This part holds the on-off switch on the front wall of a wet tile saw. The table overhangs that wall by 28 mm, and the user must find the red button at its edge without looking.

From the part's centre, the wall has a 52 x 28 mm window and M4 threads 35.5 mm to either side. A foam seal, 2 mm thick, goes between part and wall and must be squeezed to 1.4 mm. The bought switch has a 45.7 x 21.7 mm body, snaps into a panel 2.5 mm thick and reaches 38 mm behind the panel's face with its terminals; its bezel is 51.7 x 27.7 mm and its red button stands 12.5 mm proud. It carries 230 V. Expect splashes and hard thumb pushes. Yearly quantity: 20,000.

Mains terminals inside and water outside call for an insulating, flame-retardant shell, so the box is injection moulded in ABS V0.

With the 1.4 mm gap, a height of 20.5 mm puts its face 21.9 mm from the wall. The red button then ends 34.4 mm out, 6.4 mm past the table's edge. The terminals reach back through the wall's window.

The shell is 84 x 47 mm with 2 mm walls and 1 degree of draft. A 0.5 mm raised panel brings the face to the 2.5 mm that the switch's barbs need. The cutout is 46 x 22 mm.

The screws sit at the bottom of 8.6 mm wells, on 2.5 mm floors, so their heads lie well below the face and short screws do. Under each well a 7 mm collar stands 1.4 mm proud of the back. It takes the clamp force straight to the wall and sets the foam's squeeze, as long as the screw is driven to no more than 0.5 Nm. With a friction factor of 0.2 that clamps with about 625 N, or 28 MPa on the collar's 22.6 mm²; ABS yields at about 40 MPa, which 0.7 Nm would reach.

The part in CadQuery (millimetres):

```python
"""Switch box. Carries the switch; its two screws sit at the bottom of wells and clamp on collars."""

import cadquery as cq

CLEAR = {4: 4.5, 5: 5.5, 6: 6.6}  # ISO 273 clearance holes
BOX_L = 84
BOX_W = 47
BOX_H = 20.5
BOX_WALL = 2
BOX_SCREWS = [(-35.5, 0), (35.5, 0)]
BOX_PANEL, WELL_D, WELL_FLOOR, SWITCH_CUTOUT = 0.5, 8.6, 2.5, (46, 22)
GASKET_GAP = 1.4
COLLAR_D = 7

box = (
    cq.Workplane("XY")
    .placeSketch(cq.Sketch().rect(BOX_L, BOX_W).vertices().fillet(3))
    .extrude(BOX_H - BOX_PANEL, taper=1)
)
panel = (
    cq.Workplane("XY", origin=(0, 0, BOX_H - BOX_PANEL))
    .placeSketch(cq.Sketch().rect(BOX_L - 5, BOX_W - 5).vertices().fillet(2))
    .extrude(BOX_PANEL)
)
box = box.union(panel)

plan = (
    cq.Sketch()
    .rect(BOX_L - 2 * BOX_WALL, BOX_W - 2 * BOX_WALL)
    .push([(1.2 * x, y) for x, y in BOX_SCREWS])
    .slot(0.4 * BOX_SCREWS[1][0], WELL_D + 3.2, mode="s")
    .reset()
    .vertices("<X or >X")
    .fillet(1.5)
)
room = (
    cq.Workplane("XY")
    .placeSketch(plan)
    .extrude(BOX_H - BOX_PANEL - BOX_WALL, taper=1)
    .faces(">Z")
    .edges()
    .fillet(0.8)
)
box = box.cut(room).cut(cq.Workplane("XY").box(*SWITCH_CUTOUT, 2 * BOX_H))

collars = cq.Workplane("XY").pushPoints(BOX_SCREWS).circle(COLLAR_D / 2).extrude(-GASKET_GAP)
holes = cq.Workplane("XY").pushPoints(BOX_SCREWS).circle(CLEAR[4] / 2).extrude(BOX_H, both=True)
box = box.union(collars).cut(holes)

for x, y in BOX_SCREWS:
    well = cq.Solid.makeCone(
        WELL_D / 2, WELL_D / 2 + 0.3, BOX_H - WELL_FLOOR, pnt=cq.Vector(x, y, WELL_FLOOR)
    )
    box = box.cut(cq.Workplane(obj=well))

result = box
```
